Inside a robot's wrist this part takes the drive from a small mitre gear to a 44-tooth, module 1 spur wheel, which must turn 2.2 times slower, on an axis 32 mm away. Along the shaft, from the point where the mitre gears' axes cross, the mitre gear is loaded at 9 mm, on a 9 mm radius, and has a 6 mm bore that ends at 21 mm and an M3 set screw at 16 mm; two bearings, 8 mm in the bore and 5 mm wide, begin at 28 and 63 mm, and the spur wheel's teeth run from 74 to 84 mm. It carries 1.2 N m at peak and about 5,500 rev/min, in grease, and must go in from the spur end with its bearings already on; 150 a year.

The ratio and the centre distance give 20 teeth of module 1. They are cut on the shaft itself, so there is no joint to slip and the pinion can't run out on a bore.

All diameters step down from the pinion: a 10.4 mm shoulder, an 8 mm journal for both bearings, and 5.98 mm for the mitre gear. Everything slides on from one end, and the shoulder sets the place of the front bearing. The journal is ground to 8.008 mm, a light press in the bearings. A flat at the mitre gear takes its set screw.

The highest bending stress is at the step at 21 mm. There the mitre gear's 1.2 N m / 9 mm = 133 N, acting 12 mm away, bends the 5.98 mm seat with 76 MPa, little for this steel.

The shaft is turned and hobbed from 16MnCr5. The teeth are case-hardened for wear at this speed, over a tough core.

CAD program (build123d, mm):

```python
"""Pinion shaft."""

import math
from build123d import *

STOCK = 3  # a pocket's cut begins twice this far above its plane, unless another height is given
J6_PINION = 20
J6_GEAR_X = 74
JOURNAL = 4.004
MITRE_BORE = 6
MITRE_BACK = 21
MITRE_SEAT, MITRE_FLAT, MITRE_SCREW = (MITRE_BORE - 0.02) / 2, 2.5, MITRE_BACK - 5  # each mitre gear's set screw bears on a flat
PINION_BEARINGS = (28, 63)


def polar(r, angle):
    return r * math.cos(math.radians(angle)), r * math.sin(math.radians(angle))


def corners(u, v, u0=0, v0=0):
    return [(u0 + a * u / 2, v0 + b * v / 2) for a, b in ((1, 1), (-1, 1), (-1, -1), (1, -1))]


def rod(d, z0, z1, plane=Plane.XY, at=(0, 0)):
    return Solid.make_cylinder(d / 2, abs(z1 - z0), Plane(plane.from_local_coords((*at, min(z0, z1))), plane.x_dir, plane.z_dir))


def outline(points):
    """A face on XY through corners (u, v) or (u, v, radius)."""
    with BuildSketch() as sketch:
        Polygon(*[p[:2] for p in points], align=None)
        for p in points:
            if len(p) > 2 and p[2]:
                fillet(sketch.vertices().sort_by_distance((p[0], p[1], 0))[0], p[2])
    shape = sketch.face()
    return shape if shape.normal_at().Z > 0 else -shape


def rounded_box(u, v, r, u0=0, v0=0):
    return [(*p, r) for p in corners(u, v, u0, v0)]


def prism(points, z0, z1, plane=Plane.XY):
    return Solid.extrude(outline(points), (0, 0, z1 - z0)).moved(plane.offset(z0).location)


def cut(solids):
    add(solids, mode=Mode.SUBTRACT)


def pocketed(plane, points, depth, over=2 * STOCK):
    cut(prism(points, -depth, over, plane))


def turned(profile):
    """Revolves (radius, z) corners about z."""
    with BuildSketch(Plane.XZ) as sketch:
        Polygon(*profile, align=None)
    revolve(sketch.sketch, Axis.Z)


def gear_face(module, teeth, backlash):
    """A 20 degree involute wheel with a tooth on +x."""
    pitch = module * teeth / 2
    base, root, tip = pitch * math.cos(math.radians(20)), pitch - 1.25 * module, pitch + module
    involute = lambda r: math.tan(math.acos(min(base / r, 1))) - math.acos(min(base / r, 1))
    half = lambda r: math.degrees((math.pi * module / 2 - backlash) / (2 * pitch) + involute(pitch) - involute(r))
    low, foot, edges = max(base, root), 0.33 * module * (base > root), []  # foot: the width of the fillet that a hob leaves
    for k in range(teeth):
        at = lambda r, side, wider=0, k=k: Vector(*polar(r, 360 * k / teeth + side * (half(r) + math.degrees(wider / r))))
        flank = [(low, -1), ((low + tip) / 2, -1), (tip, -1)]
        edges += [Edge.make_three_point_arc(*(at(r, side * s) for r, s in flank)) for side in (1, -1)]
        edges += [Edge.make_line(at(tip, -1), at(tip, 1)), Edge.make_line(at(root, 1, foot), at(root, -1, foot, k + 1))]
        edges += [Edge.make_three_point_arc(at(root, s, foot), at(root + 0.145 * module, s, 0.38 * foot), at(low, s)) for s in (1, -1) if foot]
    return Face(Wire.combine(edges)[0])


def toothed(module, teeth, z0, z1):
    """Cuts spur teeth into a blank."""
    cut(rod(module * (teeth + 4), z0 - 0.01, z1 + 0.01) - Solid.extrude(gear_face(module, teeth, 0.06 * module), (0, 0, z1 - z0 + 2)).moved(Pos(0, 0, z0 - 1)))


def radial(r, z, angle=0):
    """The plane of a set screw on a hub."""
    return Plane((*polar(r, angle), z), (0, 0, 1), (*polar(1, angle), 0))


tip, shoulder, seat = (J6_PINION + 2) / 2, PINION_BEARINGS[1] + 5, MITRE_SEAT
with BuildPart() as shaft:
    turned([(0, 8), (seat - 0.4, 8), (seat, 8.6), (seat, MITRE_BACK), (JOURNAL - 0.3, MITRE_BACK), (JOURNAL, MITRE_BACK + 0.6), (JOURNAL, shoulder), (5.2, shoulder), (5.2, J6_GEAR_X), (tip, J6_GEAR_X), (tip, J6_GEAR_X + 10), (0, J6_GEAR_X + 10)])
    toothed(1, J6_PINION, J6_GEAR_X, J6_GEAR_X + 10)
    pocketed(radial(seat, MITRE_SCREW), rounded_box(8, 16, 3.5), seat - MITRE_FLAT, 1)

result = shaft.part
```
